A rider sits above the middle of a walking robot. Six equal members carry the seat's hub out to the body's rim. Heights are from the top of that rim, and radii from the body's axis.

- Inner end: a flat side of a steel hub at radius 35 mm. The hub is 25 mm high, with its middle at 105 mm.
- Outer end: a steel pad, 8 mm thick and 66 mm wide, from radius 306 to 338 mm.
- Keep clear of a computer that reaches 54 mm high out to radius 188 mm, and of the floor plate, 6 mm high out to radius 304 mm.
- The seat carries 2,000 N, so each member takes 333 N.
- The rider's shoes knock against it, and it gets wet.
- Yearly need: 30.

A straight member from hub to pad would pass too low over the computer's outer edge. The leg therefore runs level first, then drops, then lies flat on its pad.

It is 20 × 2 mm S355 tube with two bends of 65° on a 40 mm radius, welded to hub and pad and plated with them. Plating hardly reaches the bore, so a rubber plug then shuts the tube's outer end against water. The first straight is 160 mm long and reaches radius 195 mm, past the computer. A 45 mm slope follows, and a 54 mm toe that ends 3 mm beyond the pad. Between the ends the centre line drops 87 mm. The toe's underside is then 8 mm high, on the pad and 2 mm above the floor plate.

If the pad gave no help against bending, the load at the hub would be 333 N × 271 mm = 90 N m. With a section modulus of 464 mm³ that is 195 MPa, well below the steel's 355 MPa. Both bends lie in one plane and are equal, so one bender setting makes them.

CAD program (build123d, mm):

```python
"""Stand leg. The origin is the middle of its inner end, 35 mm from the body's axis and 105 mm above the rim's top; x points outward and z up.
STAND_Z and RING_BOTTOM are heights above the ground, where the rim's top is at 800."""

import math
from build123d import *

RING_BOTTOM = 785
RING_T = 15
STAND_Z, STAND_D, STAND_WALL, STAND_BEND, STAND_ANGLE = 905, 20, 2, 40, 65
STAND_KNEE, STAND_END = 195, 341
STAND_PAD = (32, 66, 8)
HUB_AF = 70


def bent_path(runs, radius):
    """A centre line in the x-z plane that starts along +x: straights, each with the bend after it (+ is up)."""
    with BuildLine() as path:
        point, heading = Vector(0, 0, 0), Vector(1, 0, 0)
        for length, angle in runs:
            Line(point, point + heading * length)
            point += heading * length
            if angle:
                side = heading.rotate(Axis.Y, -math.copysign(90, angle)) * radius
                arc = [point + side - side.rotate(Axis.Y, -angle * k / 2) for k in range(3)]
                ThreePointArc(*arc)
                point, heading = arc[-1], heading.rotate(Axis.Y, -angle)
    return path.wire()


STAND_DROP = STAND_Z - RING_BOTTOM - RING_T - STAND_PAD[2] - STAND_D / 2
STAND_SLOPE = (STAND_DROP - 2 * STAND_BEND * (1 - math.cos(math.radians(STAND_ANGLE)))) / math.sin(math.radians(STAND_ANGLE))
STAND_TOE = STAND_END - STAND_KNEE - 2 * STAND_BEND * math.sin(math.radians(STAND_ANGLE)) - STAND_SLOPE * math.cos(math.radians(STAND_ANGLE))
STAND_PATH = [(STAND_KNEE - HUB_AF / 2, -STAND_ANGLE), (STAND_SLOPE, STAND_ANGLE), (STAND_TOE, 0)]
runs = STAND_PATH
radius = STAND_BEND
d = STAND_D
wall = STAND_WALL

path = bent_path(runs, radius)
with BuildPart() as rod:
    with BuildSketch(Plane.YZ):
        Circle(d / 2)
        if wall:
            Circle(d / 2 - wall, mode=Mode.SUBTRACT)
    sweep(path=path)

result = rod.part
```
